The elbow of a robot arm swings between two cheeks. One side has the drive; on the other we need a pivot that the cables can pass through. All distances are from the arm's centre plane, along the elbow's axis.

The cheek has an 82 mm bore from 58 to 68 mm, and at 68 an outward-facing seat in a 101 mm recess, with six M4 threads on a 92 mm circle. The elbow carries a ball bearing, 55 × 80 × 13 mm, its outer face at 56 mm. Behind it the elbow is open, 72 mm across. The bearing goes in together with your part and is then bonded into the elbow. It must come out again with your part for service.

Seven cables and an air hose go through in a 14 mm bundle and need room to sway as the elbow turns 180°. For setting the zero, a 3 mm pin must pass at 45.5 mm radius, straight up, into both links. Allow 500 N across the bearing. 300 a year.

Every surface here is round about one axis, so the part is turned from 6061-T6 bar and drilled.

A 100 mm flange, 7 mm thick, lies on the cheek's seat, and an 81.94 mm pilot centres it in the bore. The bearing's inner ring is pressed on a 55.02 mm journal against a 61 mm shoulder. The shoulder's chamfer leaves a face of 60 mm, the least that the ring's rounded corner needs; a 59 mm shoulder would leave only 58 mm.

The 47 mm bore gives the cables over three times their bundle's width and leaves a 4 mm wall under the bearing. With 500 N acting 6.5 mm from the shoulder, that wall sees 500 × 6.5 / 7,600 mm³, under 1 MPa.

The bond would hold the stub in, so six M5 jacking threads lie between the six screw holes, at 45.5 mm radius. Screws in them push on the cheek and draw out the stub, but the press alone wouldn't bring the bearing along. The 0.02 mm press grips the journal at about 3 MPa and holds 0.15 × 3 × π × 55 × 13, about 1,000 N. Even a weak bond of 1 MPa holds π × 80 × 13, about 3,300 N, so the stub would slide out and leave the bearing in the elbow. The journal therefore runs on behind the bearing, from 43 to 36 mm, with a groove 52 mm in diameter from 40.85 to 43 mm. A 55 × 2 mm retaining ring (DIN 471) in it, fitted before the stub goes in, draws the bearing out by its inner ring. In its groove the ring stays within 70 mm, clear of the elbow's 72 mm opening. The wall under the groove is 2.5 mm thick, and 3,300 N on its 389 mm² is under 9 MPa.

The zero pin passes through the top jacking thread, so it needs no hole of its own. Jack with the other five only: a screw in the top one would press on the rim of the cheek's pin hole and spoil it.

The part in CadQuery (millimetres):

```python
"""Elbow stub."""

import cadquery as cq

SLIP = 0.06  # off a spigot
PRESS = 0.02
LEAD = 0.5  # chamfer on spigots and bores
CLEARANCE = 4.5  # M4

STUB_SEAT = 68
ELBOW_BORE = 82
STUB_3_BOLTS = 92
BARREL_SIDE = 56
BEARING_3 = (55, 80, 13)
JOURNAL_TAIL = 7  # the journal's length behind the bearing
RING_GROOVE = (52, 2.15)  # for a 55 x 2 retaining ring, DIN 471: diameter, width
FLANGE, THICK = 100, 7
BORE = 47
JACKING = (91, 5)  # pitch circle, thread

shoulder = BARREL_SIDE + 3
behind = BARREL_SIDE - BEARING_3[2]
end = behind - JOURNAL_TAIL
top = STUB_SEAT + THICK

journal_r = (BEARING_3[0] + PRESS) / 2
shoulder_r = (BEARING_3[0] + 6) / 2
pilot_r = (ELBOW_BORE - SLIP) / 2
flange_r = FLANGE / 2
bore_r = BORE / 2

# A hollow pin on a cheek, for the bearing that lies flush in the inner link's face and a retaining ring behind it.
stub = (
    cq.Workplane("XZ")
    .polyline([
        (bore_r + LEAD, end),
        (journal_r - LEAD, end),
        (journal_r, end + LEAD),
        (journal_r, BARREL_SIDE),
        (shoulder_r - LEAD, BARREL_SIDE),
        (shoulder_r, BARREL_SIDE + LEAD),
        (shoulder_r, shoulder),
        (pilot_r - LEAD, shoulder),
        (pilot_r, shoulder + LEAD),
        (pilot_r, STUB_SEAT),
        (flange_r - LEAD, STUB_SEAT),
        (flange_r, STUB_SEAT + LEAD),
        (flange_r, top - LEAD),
        (flange_r - LEAD, top),
        (bore_r + LEAD, top),
        (bore_r, top - LEAD),
        (bore_r, end + LEAD),
    ])
    .close()
    .revolve(360, (0, 0), (0, 1))
)

# Clearance holes for the screws
stub = (
    stub.faces(">Z").workplane(origin=(0, 0, 0))
    .polarArray(STUB_3_BOLTS / 2, 0, 360, 6)
    .hole(CLEARANCE)
)

# Threads between a stub's screws, for the screws that draw it out.
stub = (
    stub.faces(">Z").workplane(origin=(0, 0, 0))
    .polarArray(JACKING[0] / 2, 90, 360, 6)
    .hole(JACKING[1])
)

# The groove is cut last, so that its edges stay sharp for the retaining ring.
groove_d, wide = RING_GROOVE
groove = (
    cq.Workplane("XY", origin=(0, 0, behind - wide))
    .circle((BEARING_3[0] + 2) / 2)
    .circle(groove_d / 2)
    .extrude(wide)
)

result = stub.cut(groove)
```
